Inside a survey aircraft, this part carries the servo that latches the parachute hatch and the sprung plunger that pushes the hatch open. It stands level on the aft face of a 6 mm plywood frame, which can be slotted for it.

From that face and the body's centreline, the servo's axis is 20 mm aft on the centre, and the plunger's axis 18 mm aft and 34 mm to port. The servo's case is 40.4 × 20 mm, its end 10.1 mm from the axis on the port side. Its four screws, 2.9 × 9.5 mm, are spaced 49.5 × 10 mm and pass through 2.5 mm ears. The plunger has a 15 mm stem inside a 20 mm spring that presses down with 18 N. Through the shut hatch, this spring also pulls the servo's arm up with about 27 N, 24 mm aft of the servo's axis. The parachute begins 74 mm aft, and the body's sides are 84 mm from the centre. Launch reaches 11 g; 50 are built a year.

The loads are small: 18 N down from the spring, about 27 N up from the hatch on the servo's arm, and about 6.5 N from a 60 g servo at 11 g. The hatch pulls harder than the spring pushes, because the plunger stands to port of the arm and tips the hatch onto its starboard sill, which adds 7 N there. The hatch's pull acts 34 mm aft of the ears' front edge, tips the servo about it and draws each of the two aft screws with about 28 N. Holding the screws matters more than bending.

Birch plywood 6 mm thick lets the servo's screws bite through its full depth, since 7 mm of each is left below the ear. It also glues straight to the plywood frame. An 80 mm wide tenon, as deep as the frame is thick, goes into the slot and carries the shelf as a bracket.

The shelf is 100 mm wide and reaches 37 mm aft, half way to the parachute. The servo drops into a window with 0.3 mm of play all round. A 15.5 mm hole guides the plunger's stem, and the wood round it seats the spring. The laser cuts outline, window and guide hole in one setting; the four 2.2 mm pilot holes are drilled, and varnish seals the wood.

CAD program (FreeCAD, mm):

```python
"""Latch shelf. The origin is on the servo's axis, 20 mm aft of the frame's aft face, at the shelf's underside; x to port, y aft, z up."""

import FreeCAD as App
import Part
from FreeCAD import Vector

END_Y = 1640
MAIN_FRAME_T = 6
PLATE_T = 6
FRAME_Y = {"bay": -168, "wing front": -8, "wing rear": 310, "chute": 640, "boom": 1050, "tail": 1466, "end": END_Y}  # aft faces
TENON = 20
LATCH_Y = 330
POP_AT = (34, 328)
POP_STEM = 15
SERVO, SERVO_AXIS, SERVO_EARS = (40.4, 20, 26.7, 10), 10.1, [(x, y) for x in (-34.85, 14.65) for y in (-5, 5)]  # standard servo case, 49.5 x 10 holes
PILOT = 2.2


def discs(d, points):
    return [Part.makeCylinder(d / 2, PLATE_T, Vector(x, y, 0)) for x, y in points]


def both_sides(half):
    """Corners of the right half, followed by their mirror images."""
    return half + [(-x, y) for x, y in half[::-1] if x]


def servo_window():
    window = Part.makeBox(SERVO[0] + 0.6, SERVO[1] + 0.6, PLATE_T,
                          Vector(SERVO_AXIS - SERVO[0] - 0.3, -SERVO[1] / 2 - 0.3, 0))
    return [window] + discs(PILOT, SERVO_EARS)


a = FRAME_Y["wing rear"] - LATCH_Y
corners = both_sides([(2 * TENON, a - MAIN_FRAME_T), (2 * TENON, a), (50, a), (50, 17)])
outline = Part.makePolygon([Vector(x, y, 0) for x, y in corners + corners[:1]])
shelf = Part.Face(outline).extrude(Vector(0, 0, PLATE_T))

# round the two aft corners
aft_corners = [e for e in shelf.Edges
               if abs(abs(e.CenterOfMass.x) - 50) < 1e-4 and abs(e.CenterOfMass.y - 17) < 1e-4]
shelf = shelf.makeFillet(6, aft_corners)

shelf = shelf.cut(servo_window() + discs(POP_STEM + 0.5, [(POP_AT[0], POP_AT[1] - LATCH_Y)]))

result = shelf
Part.show(result)
```
